Each arm of a spraying drone ends in a clamp that joins the motor to the tube. It needs a housing against spray and knocks that opens without taking off motor or tube. This is the half on the +y side; its partner meets it at y = 0. 80,000 a year.

Datum: the tube's axis under the rotor, x out along the tube, z up.

- Clamp: 84 by 76 mm, z = ±35 mm. Its bolt heads reach z = −41.6 mm.
- Tube: 45 mm, entering from −x.
- Motor foot: 100 mm across, passing out through the top. The spinning bell, 108 mm across, begins at z = 52 mm.
- Below, on half of the arms, a 30 mm stem comes out on the rotor's axis; on the others a plug fills its hole.
- The clamp's side, 37.9 mm from the middle, takes a 2.9 mm tapping screw at x = −13, z = 16 mm.
- The neighbouring housing on the tube begins at x = −65 mm.

The tube, the motor foot and the stem all cross the plane y = 0, so a split there lets each half come on from the side with everything else in place. The half carries half of each opening, 0.5 mm clear round the tube and the foot and 1 mm round the stem.

It is a 2 mm shell in glass-filled nylon, tough enough for knocks and light at the end of an arm. The outline runs straight past the motor, 57 mm from the middle, and rounds off with a radius of 57 mm about x = 24 to a blunt tip 81 mm from the axis. It stops at z = 50, 2 mm below the spinning bell, and near x = −64, about 1 mm short of the next housing. Above the belt at z = 10 the wall leans in toward the motor.

One screw holds it. A deep well brings the screw's head down to the clamp, so the short screw doesn't pull on an unsupported wall. The walls lean a little, so the half draws straight off along y.

The part in CadQuery (millimetres):

```python
"""Motor cover left."""

from math import degrees, radians, sqrt, tan
import cadquery as cq

DRAFT = 1
SHELL = 2.5  # floor of the well, under the screw's head
COVE = 1.2
TUBE_D = 45
CLAMP_W = 76
CLAMP_H = 35
COVER_BACK, COVER_TIP, COVER_R, COVER_LOW, COVER_BELT, COVER_TOP = -63, 81, 57, -45, 10, 50
COVER_SCREW, COVER_WALL = (-13, 16), 2
FOOT_D = 100
STEM_D = 30


def slope(length, angle=DRAFT):
    return length * tan(radians(angle))


def post(d, y0, y1):
    """A core pin on the screw's axis, d across at y0, that narrows toward y1."""
    return (
        cq.Workplane("XY", origin=(COVER_SCREW[0], 0, COVER_SCREW[1]))
        .polyline([(0, y0), (d / 2, y0), (d / 2 - slope(abs(y1 - y0)), y1), (0, y1)])
        .close()
        .revolve(360, (0, 0), (0, 1))
    )


def sharp_edges(body, least=40):
    """The edges where two faces meet at so many degrees or more."""
    sharp = []
    for edge in body.Edges():
        middle = edge.positionAt(0.5)
        normals = [face.normalAt(middle) for face in edge.ancestors(body, "Face").Faces()]
        if degrees(normals[0].getAngle(normals[-1])) > least:
            sharp.append(edge)
    return sharp


CLAMP_DRAFT = 0.6
CLAMP_FLANK = CLAMP_W / 2 - slope(CLAMP_H - COVER_SCREW[1] - 5, CLAMP_DRAFT)


def cover_body(wall):
    """The left half of the motor cover as a solid, a little past the middle; with a wall, the room inside."""
    levels = [(COVER_LOW - 2, COVER_TIP, COVER_R, COVER_BACK), (COVER_BELT - wall / 3, COVER_TIP, COVER_R, COVER_BACK),
              (COVER_TOP + 1 - wall / 3, 55, 55, COVER_BACK + 4)]
    sections = []
    for z, tip, half, back in levels:
        r, tip, back = half - wall, tip - wall, back + wall
        flank = cq.Wire.makePolygon(
            [cq.Vector(x, y, z) for x, y in ((tip - r, r), (back + 26, r), (back, r - 24), (back - 1, -8))]
        ).fillet(9 - wall)
        nose = (
            cq.Workplane("XY", origin=(0, 0, z))
            .moveTo(back - 1, -8)
            .lineTo(tip - 1, -8)
            .lineTo(tip, 0)
            .threePointArc((tip - r + r / sqrt(2), r / sqrt(2)), (tip - r, r))
            .wire()
            .val()
        )
        sections.append(cq.Wire.assembleEdges([*flank.Edges(), *nose.Edges()]))
    body = cq.Workplane(obj=cq.Solid.makeLoft(sections, True))

    lean = slope(1, 1.5)
    for origin, inward in (((0, 0, COVER_TOP), (0, -lean, -1)), ((0, 0, COVER_LOW), (0, -lean, 1)), ((28, 0, COVER_LOW), (-0.38, -lean, 1))):
        inside = cq.Workplane(cq.Plane(origin, normal=inward)).workplane(offset=wall).rect(600, 600).extrude(300)
        body = body.intersect(inside)
    return body


room = cover_body(COVER_WALL).cut(post(14, COVER_R, CLAMP_FLANK))
coved = [
    edge for edge in sharp_edges(room.val())
    if edge.positionAt(0.5).y > 0 and abs(edge.positionAt(0.5).y - CLAMP_FLANK) > 0.01
]
room = room.newObject(coved).fillet(COVE)

cover = (
    cover_body(0)
    .cut(room)
    .intersect(cq.Workplane("XZ").rect(400, 400).extrude(-200))
    .cut(post(10, COVER_R + 1, CLAMP_FLANK + SHELL))
    .cut(post(3.4, CLAMP_FLANK + SHELL, CLAMP_FLANK))
)

# For the motor's foot, the tube and the stem.
cover = (
    cover
    .cut(cq.Workplane("XY", origin=(0, 0, COVER_TOP - 6)).circle((FOOT_D + 1) / 2).extrude(10))
    .cut(cq.Workplane("YZ", origin=(COVER_BACK - 5, 0, 0)).circle((TUBE_D + 1) / 2).extrude(15))
    .cut(cq.Workplane("XY", origin=(0, 0, COVER_LOW - 4)).circle((STEM_D + 2) / 2).extrude(10))
)

result = cover
```
